Two loudspeakers must face forward from a robot's sloping bonnet, in all weathers.

- Datum: on the bonnet's top face, on the centre line, midway between the front pair of screws. The bonnet falls 13.8° toward the front.
- Screws come from below: ±74 mm at the datum, ±40 mm at 72 mm up the slope. The pod's foot is bedded in sealant on the bonnet.
- Lead holes: 8 mm, ±40 mm, 24 mm up the slope; they are sealed in the bonnet.
- The bonnet ends 42 mm down the slope. Air hoods begin 99 mm up it, from 53 mm out on each side.
- Speakers: flange 40 mm across and 4 mm thick, basket 31 mm, 14 mm deep. Each presses on a foam ring 2 mm thick when squeezed.
- Grilles: 48 x 54 x 2.5 mm, four screws at ±19.5 and ±22.5 mm.
- Sound from the speakers' backs must not leak round to the front.
- 60 a year.

The pod is a baffle as much as a cover. Its slanted flanks, sloped foot and inner walls would need a complex mould, so it is printed in PA12 with a 2.5 mm wall.

- The front is upright, so the speakers point level although the bonnet slopes.
- A baffle reaching 12 mm behind the front runs into roof and flanks and parts the speakers' backs from their fronts. A 32 mm hole passes each basket.
- Stepped seats hold the stack: a grille recess 2 mm deep, then a 40.5 mm bore to 8 mm. That fits the 4 mm flange and 2 mm of foam, so the grille clamps the speaker.
- The grilles sit 80 mm apart, with a 20 mm wide gap sunk between them. The pod's lowest inside point drains there, through a 6 x 4 mm notch on each side. The notches are the one way left for sound from the speakers' backs to the front; together they have 3% of the area of the two speaker holes. The brief allows no such leak, so the pod as drawn misses this need: each notch must be closed with a soft rubber plug, pushed in from the gap and pulled out at service to let water out.
- Four 9 mm bosses take thread-forming screws from below.

The part in CadQuery (millimetres):

```python
"""Speaker pod, drawn in its place on the robot.

x points to the robot's left, the nose toward -y, z up; the origin lies on the floor in the middle of the wheelbase.
The brief's datum is at (0, -257.4, 344.6).
"""

import math
import cadquery as cq

SHEET = 1.9
PILOT = 2.3  # hole for a 2.9 thread-forming screw
SEAL_GAP = 2


def polar(r, angle):
    return r * math.cos(math.radians(angle)), r * math.sin(math.radians(angle))


def pair(*points):
    """The points and their mirror images across x = 0."""
    return [(side * x, y) for x, y in points for side in ((-1, 1) if x else (1,))]


def four(x, y):
    return pair((x, -y), (x, y))


def moved(points, *origins):
    return [(x + u, y + v) for u, v in origins for x, y in points]


SHELL_TOP = 387
BROW_Y = -68
BONNET_FALL = 13.8
SHORT_SHOULDER = 4
BONNET_GAP = SHORT_SHOULDER - SHEET
BONNET = cq.Plane((0, BROW_Y, SHELL_TOP), (1, 0, 0), (0, *polar(1, 90 + BONNET_FALL)))  # y runs up the slope
HOOD_WALL = 2.5
POD_Y, POD_TOP, POD_HALF, GRILLE_X, GRILLE_Z, GRILLE = -282, 405, 67, 40, 374, (48, 54)
POD_SCREWS = pair((74, -194), (40, -122))
GRILLE_SCREWS = four(19.5, 22.5)
BAFFLE, GRILLE_SEAT, SPEAKER_SEAT, SPEAKER_D, SPEAKER_HOLE = 12, 2, 6, 40, 32  # depths from the pod's front; each speaker's flange presses on a foam ring
POD_DRAIN = (6, 4)


def boss(d, low, high, at, plane):
    return cq.Workplane(plane).workplane(offset=low).pushPoints(at).circle(d / 2).extrude(high - low)


def pad(wide, long, low, high, at, plane):
    return cq.Workplane(plane).workplane(offset=low).pushPoints(at).rect(wide, long).extrude(high - low)


def face_off(body, point, normal, inset=0):
    """Cuts away what lies beyond a plane."""
    way = cq.Vector(normal).normalized()
    plane = cq.Plane(cq.Vector(point) - way * inset, normal=way)
    return body.cut(cq.Workplane(plane).rect(1000, 1000).extrude(300))


POD_FRONT = cq.Plane((0, POD_Y, GRILLE_Z), (1, 0, 0), (0, -1, 0))
BONNET_TOP = cq.Plane(BONNET.toWorldCoords((0, 0, BONNET_GAP + SHEET)), (1, 0, 0), BONNET.zDir)


def pod_body(inset):
    outline = (
        cq.Workplane("YZ")
        .polyline([(-140, 300), (-140, 345), (-228, POD_TOP), (POD_Y, POD_TOP), (POD_Y, 300)])
        .close()
    )
    if inset:
        outline = outline.offset2D(-inset, "intersection")
    body = outline.extrude(110, both=True)
    for side in (-1, 1):
        body = face_off(body, (side * POD_HALF, POD_Y, 0), (side * 0.6, -0.8, 0), inset)
        body = face_off(body, (side * POD_HALF, POD_Y, POD_TOP), (side * 0.84, 0.16, 0.52), inset)
    body = face_off(body, BONNET_TOP.origin, BONNET_TOP.zDir * -1)
    if not inset:
        body = body.edges().filter(lambda e: BONNET_TOP.toLocalCoords(e.Center()).z > 1).fillet(4)
    return body


grilles = pair((GRILLE_X, 0))
sump = BONNET_TOP.toLocalCoords(
    cq.Vector(0, POD_Y + HOOD_WALL, SHELL_TOP + (POD_Y - BROW_Y) * math.tan(math.radians(BONNET_FALL)))
)
outside = pod_body(0)
pod = (
    outside.cut(pod_body(HOOD_WALL))
    .union(pad(3 * POD_HALF, 66, -BAFFLE, -1, [(0, 3)], POD_FRONT))  # the baffle runs into roof and flanks, and ends a wall's thickness below the grilles' recesses
    .union(pad(26, 50, -24, -1, [(0, -16)], POD_FRONT))
    .union(boss(9, 0, 11, POD_SCREWS, BONNET_TOP))
    .union(pad(30, 5, 0, 11, [(x + math.copysign(15, x), y) for x, y in POD_SCREWS], BONNET_TOP))
    .intersect(outside)
    .cut(pad(20, 46, -21, 1, [(0, -17)], POD_FRONT))  # the gap between the horns
    .cut(pad(22, 30, -3, 1, [(0, 20)], POD_FRONT))
    .cut(pad(28, POD_DRAIN[0], -1, POD_DRAIN[1], [(0, sump.y + POD_DRAIN[0] / 2 + 1.5)], BONNET_TOP))  # no sealant here
    .cut(pad(GRILLE[0] + 0.6, GRILLE[1] + 0.6, -GRILLE_SEAT, 1, grilles, POD_FRONT).edges("|Y").fillet(3.3))
    .cut(boss(SPEAKER_D + 0.5, -SPEAKER_SEAT - SEAL_GAP, 0, grilles, POD_FRONT))
    .cut(boss(SPEAKER_HOLE, -BAFFLE - 1, 0, grilles, POD_FRONT))
    .cut(boss(PILOT, 1.5 - BAFFLE, 0, moved(GRILLE_SCREWS, *grilles), POD_FRONT))
    .cut(boss(PILOT, 0, 8.5, POD_SCREWS, BONNET_TOP))
)

result = pod
```
